Each mist nozzle of a disinfection robot is a piece of thin plastic pipe that sticks out of a round cap. The cap's wall alone is too thin to hold it, so a sleeve joins them. Distances run along the nozzle's axis from the centre of the cap.
- Cap: PVC, with a 30 mm hole along the nozzle's axis; the curved wall lies at about 38 to 42 mm. The sleeve may reach inward to 30 mm.
- Nozzle: PVC pipe, 25 mm outside, 1.5 mm wall, 143 mm long, with its inner end at 46 mm.
- A passer-by may push the nozzle's tip sideways with 20 N.
- The mist should meet no step on its way out, and the joints are permanent.
- 2,000 a year; visible.

With 2,000 small round pieces a year, turning from thick PVC tube is quick and needs no mould, and PVC lets both joints be made with solvent cement.

The sleeve runs from 34 to 60 mm, so it passes right through the cap's wall. Its outside is 29.9 mm, a close fit for cement in the 30 mm hole. The nozzle sits in a socket 25.1 mm wide and 14 mm deep, with a lead-in at the mouth, and stops on a step at 46 mm. Behind that step the bore is 22 mm, the same as the pipe's, so the mist meets no edge.

A 20 N push at the tip acts 143 mm from the bottom of the socket. There the sleeve's wall is 2.4 mm: 20 × 143 / 1,321 mm³ = 2.2 MPa, little for PVC. A bead, 32 mm across and 3 mm long, thickens the mouth, where the pipe levers against it.

The model, in CadQuery:

```python
"""Nozzle sleeve."""

import cadquery as cq

SLEEVE_D = 30
SLEEVE_ROOT = 34
NOZZLE_D = 25
NOZZLE_WALL = 1.5
NOZZLE_SEAT = 46
NOZZLE_MOUTH = 60
SLEEVE_BEAD = (32, 3)

NOZZLE_BORE = NOZZLE_D - 2 * NOZZLE_WALL
BEAD_R, BEAD_FOOT = SLEEVE_BEAD[0] / 2, NOZZLE_MOUTH - SLEEVE_BEAD[1]
SLEEVE_OUTSIDE = [
    (BEAD_R - 1, NOZZLE_MOUTH),
    (BEAD_R, NOZZLE_MOUTH - 1),
    (BEAD_R, BEAD_FOOT),
    (SLEEVE_D / 2 - 0.05, BEAD_FOOT),
    (SLEEVE_D / 2 - 0.05, SLEEVE_ROOT),
]
SLEEVE_INSIDE = [
    (NOZZLE_D / 2 + 0.55, NOZZLE_MOUTH),
    (NOZZLE_D / 2 + 0.05, NOZZLE_MOUTH - 0.5),
    (NOZZLE_D / 2 + 0.05, NOZZLE_SEAT),
    (NOZZLE_BORE / 2, NOZZLE_SEAT),
    (NOZZLE_BORE / 2, SLEEVE_ROOT),
]

result = (
    cq.Workplane("XZ")
    .polyline(SLEEVE_OUTSIDE + SLEEVE_INSIDE[::-1])
    .close()
    .revolve(360, (0, 0, 0), (0, 1, 0))
)
```
